Job: close the open side of a half-round hood over a spinning cutting wheel, and come off for work on the wheel.

What it meets, measured from the axle:
- The hood's flange, 370 mm in outside radius, with straight ends down to 56 mm below the axle.
- Six M12 studs welded to that flange on a 346 mm radius, every 36° from level to level. They stand 24 mm out and may be a millimetre off their places.
- The wheel's shaft, which ends 35 mm inside the flange's outer face.

What it bears:
- Chips and small stones from inside, shaking, rain, and being handled by one person.

There is no limit on the outer side within 60 mm. Yearly need: 300.

A flat sheet is enough, as the flange supports it round the whole arc. Only the straight lower edge, 740 mm long, hangs free. There the sheet is bent outward into a 48 mm lip, which stiffens the edge. Bent inward, the lip would run into the flange's straight ends, which reach just as low. Cut short to fit between them, it would pass under the shaft but catch the chips.

The guard is 3 mm S235, laser-cut with one bend of 3 mm inside radius. It weighs about 7 kg, so one person can lift it off.

The outline follows the flange at 370 mm and reaches 56 mm below the axle. The stud holes are 14.5 mm, 2.5 mm over the thread, which takes up studs that are a millimetre out of place; washers cover the gap. The guard has no fits, so it is painted all over.

The model, in CadQuery:

```python
"""Side guard."""

from math import cos, radians, sin
import cadquery as cq

HOOD_R = 370
SKIRT = 56
STUD_R = 346
STUDS = 6
GUARD_T, GUARD_LIP, GUARD_BEND, GUARD_HOLE = 3, 48, 3, 14.5


def polar(r, angle):
    return r * cos(radians(angle)), r * sin(radians(angle))


STUD_PLACES = [polar(STUD_R, 180 * k / (STUDS - 1)) for k in range(STUDS)]

plate = (
    cq.Workplane("XY")
    .moveTo(HOOD_R, 0)
    .threePointArc((0, HOOD_R), (-HOOD_R, 0))
    .lineTo(-HOOD_R, -SKIRT)
    .lineTo(HOOD_R, -SKIRT)
    .close()
    .pushPoints(STUD_PLACES)
    .circle(GUARD_HOLE / 2)
    .extrude(GUARD_T)
)
lip = (
    cq.Workplane("XY", origin=(0, -SKIRT, 0))
    .box(2 * HOOD_R, GUARD_T, GUARD_LIP, centered=(True, False, False))
)
guard = (
    plate.union(lip)
    .edges("|X and <Y and <Z")
    .fillet(GUARD_BEND + GUARD_T)
    .edges(cq.selectors.NearestToPointSelector((0, GUARD_T - SKIRT, GUARD_T)))
    .fillet(GUARD_BEND)
)

result = guard
```
